This rotating shell of an outrunner motor carries the magnets around the stator and drives the propeller, with 3.9 N m of torque and 110 N of lift at up to 3800 rpm, in rain and dust. With heights from the fixed deck under it, an 82 mm magnet ring of 100 g sits from 8 to 26 mm, the windings reach 28 mm, an 18 mm spacer supports the bell at 32.5 mm, and a 15 mm shaft with a 22 mm head clamps it at 37 mm, where the propeller's hub also lands with four M3 screws at (±10.3, ±14.7) mm. The motor must be balanced after assembly by adding putty, its outside should match the 85 mm housing below, and 720 a year are required.

Magnets, shaft and propeller must share one axis, so I turn the magnet seat, shaft bore and outside in one chucking. The material is 7075: light at the arm's tip and strong enough for M3 threads.

The 85 mm outside leaves a 1.5 mm wall round the magnets. At 3800 rpm the 100 g ring pulls on it with about 100 N of hoop force, or some 4 MPa over 27 mm². A 0.8 mm step at 26 mm stops the ring at its height.

The wall runs on down to 1 mm above the deck. This narrows the gap to dirt and leaves a 7 mm band under the magnets for balancing putty.

The ceiling is 4.5 mm thick at the middle, where shaft head and propeller are clamped and the four threads go through. Farther out the crown slopes, and two rings sunk from inside thin it to about 1.6 mm, which saves mass where no screw needs it. The coils keep 4.5 mm of clearance.

CAD program (FreeCAD, mm):

```python
"""Rotor bell. The skirt under the magnet ring takes the balancing putty."""

from math import cos, radians, sin
import FreeCAD as App
import Part
from FreeCAD import Vector

LEAD = 0.5  # lead-in chamfers
POD_D = 85
PROP_PCD = 36
PROP_HOLE_ANGLE = 35
BEARING_BORE = 15
BELL_Z, BELL_EDGE_Z, BELL_TOP_Z, BELL_FLAT_D, BELL_GROOVE_Z, BELL_GROOVE = 1, 34.5, 37, 48, 30, (1.5, 0.6)
BELL_BORE, BELL_STEP, BELL_CEILING_Z, RING_Z, RING_H = 82, 0.8, 32.5, 8, 18
BELL_RELIEFS = [(44, 74, 0.9), (44, 62, 1.9)]  # rings sunk into the ceiling: bore, outside, depth


def polar(r, angle):
    return (r * cos(radians(angle)), r * sin(radians(angle)))


def corners(x, y):
    return [(x, y), (-x, y), (-x, -y), (x, -y)]


def spun(points):
    """A round piece from the (radius, z) points of its half section."""
    section = [Vector(x, 0, z) for x, z in points]
    face = Part.Face(Part.makePolygon(section + section[:1]))
    return face.revolve(Vector(0, 0, 0), Vector(0, 0, 1), 360)


PROP_SCREWS = corners(*polar(PROP_PCD / 2, 90 - PROP_HOLE_ANGLE))

r, bore, step = POD_D / 2, BELL_BORE / 2, RING_Z + RING_H
root, below, above = r - BELL_GROOVE[1], BELL_GROOVE_Z - BELL_GROOVE[0] / 2, BELL_GROOVE_Z + BELL_GROOVE[0] / 2

# the two reliefs share their bore and make one stepped recess
(inside, wide, shallow), (_, narrow, deep) = BELL_RELIEFS
recess = [(inside / 2, BELL_CEILING_Z), (inside / 2, BELL_CEILING_Z + deep),
          (narrow / 2, BELL_CEILING_Z + deep), (narrow / 2, BELL_CEILING_Z + shallow),
          (wide / 2, BELL_CEILING_Z + shallow), (wide / 2, BELL_CEILING_Z)]

bell = spun([(bore + 0.3, BELL_Z), (r, BELL_Z), (r, below), (root, below), (root, above), (r, above),
             (r, BELL_EDGE_Z - 1.5), (r - 1.5, BELL_EDGE_Z), (BELL_FLAT_D / 2, BELL_TOP_Z),
             (BEARING_BORE / 2 + LEAD, BELL_TOP_Z), (BEARING_BORE / 2, BELL_TOP_Z - LEAD),
             (BEARING_BORE / 2, BELL_CEILING_Z)] + recess +
            [(bore - BELL_STEP, BELL_CEILING_Z), (bore - BELL_STEP, step), (bore, step), (bore, BELL_Z + 0.3)])

for x, y in PROP_SCREWS:
    bell = bell.cut(Part.makeCylinder(1.5, BELL_TOP_Z + 1, Vector(x, y, 0)))

result = bell
Part.show(result)
```
